The dust bin of a robot vacuum cleaner has an upright filter that its owner takes out by hand, without tools, and this piece holds it. Take the filter's clean face as datum, with depth counted toward the dust. The pleated filter is 125 × 40 × 8 mm; a sponge of 124.6 × 37 × 3 mm and a 0.5 mm mesh lie in front of it. Behind the filter, a foam ring 3 mm wide must be squeezed against the bin with about 10 N. The bin's side walls are about 67 mm from the middle. Each has an upright rib that reaches in to 64.7 mm, its nearer face at a depth of 31 mm. Rails support the holder 21.9 mm below the filter's middle. It gets dusty and is rinsed. Yearly number: 60,000.

Holding three layers and two springy clips in one piece suits moulding, and ABS bends often enough without breaking and can be rinsed.

The holder is a tray 128.6 × 43.6 mm. Its walls stop 1 mm short of the filter's clean face, so the filter, not the tray, presses on the foam ring. In front a grid with eight windows of 14 × 33 mm carries mesh and sponge and leaves most of the area open.

At each end a clip 12 mm wide reaches forward. At a depth of 31 mm its barb catches 0.7 mm behind the bin's rib, so the two clips share the ring's 10 N. To pass, a clip bends 0.7 mm over 18 mm; with 1.65 mm thickness the strain is 1.5 × 1.65 × 0.7 / 18² = 0.5%, which ABS bears again and again.

Beyond the barbs, tabs bend inward for finger and thumb. Pinching them frees both sides at once.

The model, in CadQuery:

```python
"""Filter holder, drawn lying down: z is the depth from the filter's clean face, y runs along the filter's height."""

import cadquery as cq

BIN_X = 69.5
FILTER = (125, 40, 3)
FILTER_H = 8
SPONGE_H = 3
MESH_T = 0.5
SPONGE = (124.6, 37, 2)
HOLDER_WALL, CLIP_L, CLIP_W, CLIP_BARB, CLIP_TAB = 1.5, 18, 12, 0.7, (6, 8)  # two clips, pinched to take the filter out
HOLDER_X, HOLDER_H = FILTER[0] / 2 + 0.3 + HOLDER_WALL, FILTER_H + SPONGE_H + MESH_T + HOLDER_WALL
CLIP_RIB_X = HOLDER_X + 0.4


def centred(length, width, corner):
    return cq.Sketch().rect(length, width).vertices().fillet(corner)


def filter_size(inset=0):
    return FILTER[0] - 2 * inset, FILTER[1] - 2 * inset, max(FILTER[2] - inset, 1)


def clip_profile():
    """(x, z) of the right clip: up its outer face, over the barb to the tab that bends in for a finger, and down again."""
    z, (inward, on), inner = HOLDER_H + CLIP_L, CLIP_TAB, HOLDER_X - HOLDER_WALL - 0.15
    crest, neck = CLIP_RIB_X + CLIP_BARB, CLIP_RIB_X - 0.2
    return [(HOLDER_X, HOLDER_H), (HOLDER_X + 0.15, z - 5), (crest, z - 1), (crest, z), (neck, z), (neck - 0.05, z + 3), (neck - inward, z + 3 + on),
            (neck - inward - 1.3, z + 2 + on), (inner - 0.25, z + 2.4), (inner, HOLDER_H)]


def clip_room():
    return cq.Workplane("XY", origin=(0, 0, HOLDER_H)).rect(2 * BIN_X, CLIP_W).extrude(2 * CLIP_L, taper=0.6)


grid = HOLDER_H - HOLDER_WALL

# the body is widest at HOLDER_H and narrows toward z = 1
body = (
    cq.Workplane("XY")
    .placeSketch(centred(*filter_size(-0.3 - HOLDER_WALL)))
    .extrude(HOLDER_H - 1, taper=0.6)
    .mirror("XY")
    .translate((0, 0, HOLDER_H))
)
filter_pocket = (
    cq.Workplane("XY", origin=(0, 0, 1))
    .placeSketch(centred(*filter_size(-0.3)))
    .extrude(FILTER_H - 1, taper=0.6)
)
sponge_pocket = (
    cq.Workplane("XY", origin=(0, 0, FILTER_H))
    .placeSketch(centred(SPONGE[0] + 0.8, SPONGE[1] + 0.4, SPONGE[2]))
    .extrude(grid - FILTER_H, taper=0.6)
)
windows = (
    cq.Workplane("XY", origin=(0, 0, grid))
    .rarray(15.9, 1, 8, 1)
    .rect(14, SPONGE[1] - 4)
    .extrude(HOLDER_WALL)
    .edges("|Z")
    .fillet(2)
)
clips = (
    cq.Workplane("XZ")
    .polyline(clip_profile())
    .close()
    .extrude(CLIP_W, both=True)
    .mirror("YZ", union=True)
    .intersect(clip_room())
)

holder = body.cut(filter_pocket).cut(sponge_pocket).cut(windows).union(clips)

result = holder
```
